Seed rope, 2.5 mm thick and easily frayed, has to be led from above a sowing unit into a slot in the sand and laid there toward the rear. A clamp ring 30 mm long holds the guide upright and lets it slide 20 mm up or down to set the depth. In the middle setting the guide starts 37 mm above the ring, where a ceramic eyelet is glued into it, and ends 285 mm below it. A shoe welded to its front parts the sand, and a press wheel follows 220 mm behind. Allow 400 N of drag, 25 mm above the guide's lower end. Sixty a year.

Round tube guides the rope, slides in the ring and takes the drag in one piece. The load bends it below the ring with 400 × 0.26 = 104 N m. Tube of 20 mm with a 3 mm wall has a section modulus of about 597 mm³, so the stress is 174 MPa, and 187 at the deepest setting. That is just under the yield of 304, so the full drag should stay rare.

Stainless steel matters inside, where no paint reaches and rust would catch the rope. The 14 mm bore leaves room for sand and knots.

A straight run of 288 mm leads into one bend of 60 degrees at 45 mm radius, then a 32 mm tail. The rope leaves 30 degrees below level, pointing rearward, so it is drawn out along the slot. To lie level there it still turns by up to 30 degrees over the upper inner edge of the mouth, and a square edge there would fray it. The mouth's inner edge therefore has a radius of 1.5 mm, half the wall, and is polished. The mouth lies 50 mm behind the upright part, well clear of the press wheel.

The model, in FreeCAD:

```python
"""Rope guide. The origin is the middle of its upper end, 37 mm above the ring in the middle setting; z is up and x points rearward.
ROPE_TOP and ROPE_KNEE are heights on the machine; only their difference, the straight run, shapes the part."""

import math

import FreeCAD as App
import Part
from FreeCAD import Vector

ROPE_TUBE = (20, 3)
ROPE_TOP = 388
ROPE_KNEE = 100
ROPE_BEND = (60, 45, 32)
MOUTH_R = 1.5  # on the mouth's inner edge, polished: the rope turns over it

angle, radius, tail = ROPE_BEND
a = math.radians(angle)
knee = Vector(0, 0, ROPE_KNEE - ROPE_TOP)
bend_centre = knee + Vector(radius, 0, 0)
bend_end = bend_centre + Vector(-math.cos(a), 0, -math.sin(a)) * radius
tail_dir = Vector(math.sin(a), 0, -math.cos(a))
mouth = bend_end + tail_dir * tail


def rope_rod(r):
    down = Vector(0, 0, -1)
    stem = Part.makeCylinder(r, ROPE_TOP - ROPE_KNEE, Vector(0, 0, 0), down)
    disc = Part.Face(Part.Wire(Part.makeCircle(r, knee, down)))
    bend = disc.revolve(bend_centre, Vector(0, -1, 0), angle)
    end = Part.makeCylinder(r, tail, bend_end, tail_dir)
    return stem.multiFuse([bend, end]).removeSplitter()


outer_r = ROPE_TUBE[0] / 2
inner_r = outer_r - ROPE_TUBE[1]
part = rope_rod(outer_r).cut(rope_rod(inner_r))

mouth_edges = [
    e for e in part.Edges
    if isinstance(e.Curve, Part.Circle)
    and abs(e.Curve.Radius - inner_r) < 0.01
    and e.Curve.Center.distanceToPoint(mouth) < 0.01
]
result = part.makeFillet(MOUTH_R, mouth_edges)
Part.show(result)
```
